- Fills and supports the gap between a robot's console hood and the sheet-metal panel behind it, and keeps rain out of that gap.
- Datum: the line where the hood's upright front meets its desk, which slopes at 37° from level. Seen from the front, x runs to the right from the hood's middle. The hood is 240 mm wide, 9 mm thick, 185 mm long up the slope and 79 mm down the front.
- The gap is 12 mm under the desk and 4 mm behind the front. At 172 mm up the slope the panel turns level, and the gap widens from there.
- A screen housing, 200 × 120 mm, passes through, centred 92 mm up the slope. Clamps behind the panel squeeze the stack.
- Three switch bodies, 28 mm across, pass through the front at x = -83, 39 and 83, 41.5 mm down.
- M3 screws join panel to hood: x = ±113 at 22 and 154 mm up the slope; x = ±108 at 67.5 mm down.
- 30 a year, outdoors.

One part has to fill two gaps of different depth that meet at an angle. I print it in PA12 and paint it: no tool is needed, and the wedge at the bend costs nothing extra.

It is 12 mm thick under the desk and 4 mm behind the front, so the screen's clamps press on solid material instead of bending the hood. At 236 mm wide it stays 2 mm inside the hood on each side. It is bedded in sealant to close the joint. It ends 180 mm up the slope, so its top 8 mm stand clear of the panel; the 18 mm of bed between them and the screen window close the joint there.

The screen window is 204 × 124 mm, 2 mm clear all round. The switch bodies pass 30 mm holes.

The six screw holes are 3.8 mm, wide for M3, because printed holes wander and these must line up with threads in the hood. The outermost still have 3 mm of wall.

The model, in OpenSCAD:

```openscad
// Console frame. Bedded in sealant, between the hood and the front panel.
//
// Drawn where it stands on the robot, y to the back and z up: the datum line lies at y = -257, z = 699.5.

$fn = 96;

SIDES = [-1, 1];
SHEET_T = 1.5;
FRONT_Y = -244;
BROW_Z = 683;
SLOPE = 37;
HOOD_T = 9;
HOOD_PROUD = 13;
HOOD_RISE = 21;
HOOD_Z = 620;
HOOD_BEND_Z = BROW_Z + (HOOD_RISE - HOOD_PROUD * sin(SLOPE)) / cos(SLOPE);
FRAME_W = 236;
FRAME_L = 180;
SCREEN_S = 92;
SCREEN_BODY = [200, 120];  // the housing behind the module
HOOD_SLOPE_SCREWS = [for (s = SIDES, v = [22, 154]) [s * 113, v]];
HOOD_FRONT_SCREWS = [for (s = SIDES) [s * 108, 632]];
HOOD_FRAME_HOLE = 3.8;  // wide for M3, as printed holes wander
BUTTON_Z = 658;
STOP_X = -83;
KEY_X = 39;
START_X = 83;
BUTTON_ROOM = 30;
BUTTONS = [STOP_X, KEY_X, START_X];

front = FRONT_Y - HOOD_PROUD + HOOD_T;
low = HOOD_Z + 4;
bend_r = 4;

// The point (y, z) at s up the slope and depth under the hood's face.
function on_desk(s, depth) = [
    FRONT_Y - HOOD_PROUD + s * cos(SLOPE) + depth * sin(SLOPE),
    HOOD_BEND_Z + s * sin(SLOPE) - depth * cos(SLOPE)
];

// The centre of the bend's rounding, equally deep under both faces of the hood.
bend = on_desk((HOOD_T + bend_r) * tan((90 - SLOPE) / 2), HOOD_T + bend_r);

// The hood's front face: x to the right, y up, z outward.
module face() {
    translate([0, FRONT_Y - HOOD_PROUD, 0]) rotate([90, 0, 0]) children();
}

// The hood's sloping face: x to the right, y up the slope, z outward.
module desk() {
    translate([0, FRONT_Y - HOOD_PROUD, HOOD_BEND_Z]) rotate([SLOPE, 0, 0]) children();
}

module pad(w, h, r) {
    offset(r = r) square([w - 2 * r, h - 2 * r], center = true);
}

module screen_window(size, play, depth) {
    desk() translate([0, SCREEN_S, -depth])
        linear_extrude(depth) pad(size[0] + 2 * play, size[1] + 2 * play, 2);
}

// What passes through both the console frame and the front panel.
module console_openings(screw_hole) {
    screen_window(SCREEN_BODY, 2, HOOD_RISE + 2 * SHEET_T);
    desk() for (p = HOOD_SLOPE_SCREWS)
        translate([p[0], p[1], -HOOD_RISE - SHEET_T]) cylinder(d = screw_hole, h = HOOD_RISE);
    face() for (p = HOOD_FRONT_SCREWS)
        translate([p[0], p[1], -HOOD_PROUD - SHEET_T]) cylinder(d = screw_hole, h = HOOD_PROUD);
    face() for (x = BUTTONS)
        translate([x, BUTTON_Z, -HOOD_PROUD - SHEET_T]) cylinder(d = BUTTON_ROOM, h = HOOD_PROUD);
}

module profile() {
    steps = 16;
    polygon(concat(
        [[front, low]],
        [for (i = [0:steps])
            let (a = 180 - i * (90 - SLOPE) / steps)
            bend + bend_r * [cos(a), sin(a)]],
        [
            on_desk(FRAME_L, HOOD_T),
            on_desk(FRAME_L, HOOD_RISE),
            [FRONT_Y, BROW_Z],
            [FRONT_Y, low]
        ]
    ));
}

difference() {
    rotate([90, 0, 90]) linear_extrude(FRAME_W, center = true) profile();
    console_openings(HOOD_FRAME_HOLE);
}
```
